Each joint between a valve and a plain 26.7 mm steel pipe is made airtight by one of these, at 0.86 MPa, outdoors from -30 to 70 °C; two joints on 30,000 valves make 60,000 a year. From the valve spigot's end face, a conical mouth, 34.6 mm across and at 30 degrees to the axis, narrows over 6.3 mm to a 27.3 mm bore. A loose steel cup, 37 mm inside, 6.5 mm deep and with a 1.5 mm inside corner radius, pushes the part from behind; its skirt must already overlap the spigot when the nut is finger tight, and one more turn drives it 1.5 mm further with about 1.9 kN.

Plain pipe is rough and varies in diameter, so the rubber has to be driven onto it. The seal is a nitrile wedge with the same 30 degree cone as the mouth: a push along the pipe also becomes a squeeze round it.

It reaches 5.7 mm into the mouth when finger tight, short of the cone's end, and is 11 mm long. So 5.3 mm stands out, and the 6.5 mm deep cup overlaps the spigot by 1.2 mm from the start. The outside is 34.5 mm, which leaves 1.25 mm a side in the cup for the rubber to spread into. The back edge has the cup's 1.5 mm radius.

The bore is 26.7 mm, the pipe's own size, so the pipe slips in before the nut is turned. A lead of 0.7 by 1.2 mm at the back guides it.

It is compression moulded, with the parting line on the outside, clear of the cone and the bore.

The model, in OpenSCAD:

```openscad
// Pipe seal.

$fn = 96;

PIPE_D = 26.7;
SOCKET_D = 27.3;
MOUTH_L = 6.3;
MOUTH_ANGLE = 30;
SEAL_LEAD = 0.7;
SEAL_LEAD_L = 1.2;
RETAINER_BEND = 1.5;
SEAL_OD = 34.5;
SEAL_L = 11;
SEAL_IN = 5.7;
MOUTH_SLOPE = tan(MOUTH_ANGLE);
MOUTH_R = SOCKET_D / 2 + MOUTH_L * MOUTH_SLOPE;
SEAL_BACK = SEAL_IN - SEAL_L;

// Free shape, with the nut finger tight and no pipe in it
tip_r = MOUTH_R - SEAL_IN * MOUTH_SLOPE;
heel = (MOUTH_R - SEAL_OD / 2) / MOUTH_SLOPE;

rotate_extrude()
    polygon([
        [PIPE_D / 2, SEAL_BACK + SEAL_LEAD_L],
        [PIPE_D / 2 + SEAL_LEAD, SEAL_BACK],
        for (i = [0 : $fn / 4])
            let (a = -90 + i * 360 / $fn)
            [SEAL_OD / 2 - RETAINER_BEND + RETAINER_BEND * cos(a),
             SEAL_BACK + RETAINER_BEND + RETAINER_BEND * sin(a)],
        [SEAL_OD / 2, heel],
        [tip_r, SEAL_IN],
        [PIPE_D / 2, SEAL_IN]
    ]);
```
